- Passes a wheel nut's clamping force to the inner ring of a ball bearing, 20 x 47 x 14 mm, on a 20 mm shaft.
- Datum: the bearing's outer face. The next part, a wheel hub or the nut's flange, begins 8 mm from it.
- The inner ring's face reaches out to about 28 mm diameter; beyond it lies the seal, which must not be touched.
- A circlip in the housing surrounds this space and leaves 36 mm free.
- Clamping force: 25 kN, steady.
- Damp surroundings, and it is removed whenever a wheel bearing is changed.
- Four in each cart: 1,600 a year.

This is a plain ring under pressure, and its two faces matter most: they must be parallel, or the nut would bend the shaft. Turning from bar gives bore, outside and faces cheaply, and free-cutting steel suits 1,600 small parts.

The outside is 26 mm, which stays on the inner ring and well inside the circlip. The bore is 20.2 mm, so the ring slides on and off by hand. The length is 8 mm, as the gap asks.

Edges are chamfered by 0.3 mm inside and out, to clear burrs and to lead the ring onto the shaft. That leaves about 167 mm² of face. The bearing's inner ring has a rounded corner of about 1 mm, so it touches only from 22 mm diameter outward, on about 127 mm². There 25 kN presses with about 200 MPa, which the steel bears: as cold-drawn bar it yields at about 375 MPa. Zinc plating of 8 micrometres keeps it from rusting to the shaft.

The part in FreeCAD (millimetres):

```python
"""Spacer."""

import FreeCAD as App
import Part
from FreeCAD import Vector

SPACER_D, SPACER_L = 26, 8  # the spacer's diameter and length
BORE_D = 20.2
CHAMFER = 0.3


def section(points):
    """A half section through the z axis from (diameter, z) corners."""
    corners = [Vector(d / 2, 0, z) for d, z in points]
    return Part.Face(Part.makePolygon(corners + corners[:1]))


half = section([
    (SPACER_D - 2 * CHAMFER, 0),
    (SPACER_D, CHAMFER),
    (SPACER_D, SPACER_L - CHAMFER),
    (SPACER_D - 2 * CHAMFER, SPACER_L),
    (BORE_D + 2 * CHAMFER, SPACER_L),
    (BORE_D, SPACER_L - CHAMFER),
    (BORE_D, CHAMFER),
    (BORE_D + 2 * CHAMFER, 0),
])
spacer = half.revolve(Vector(0, 0, 0), Vector(0, 0, 1), 360)

result = spacer
Part.show(result)
```
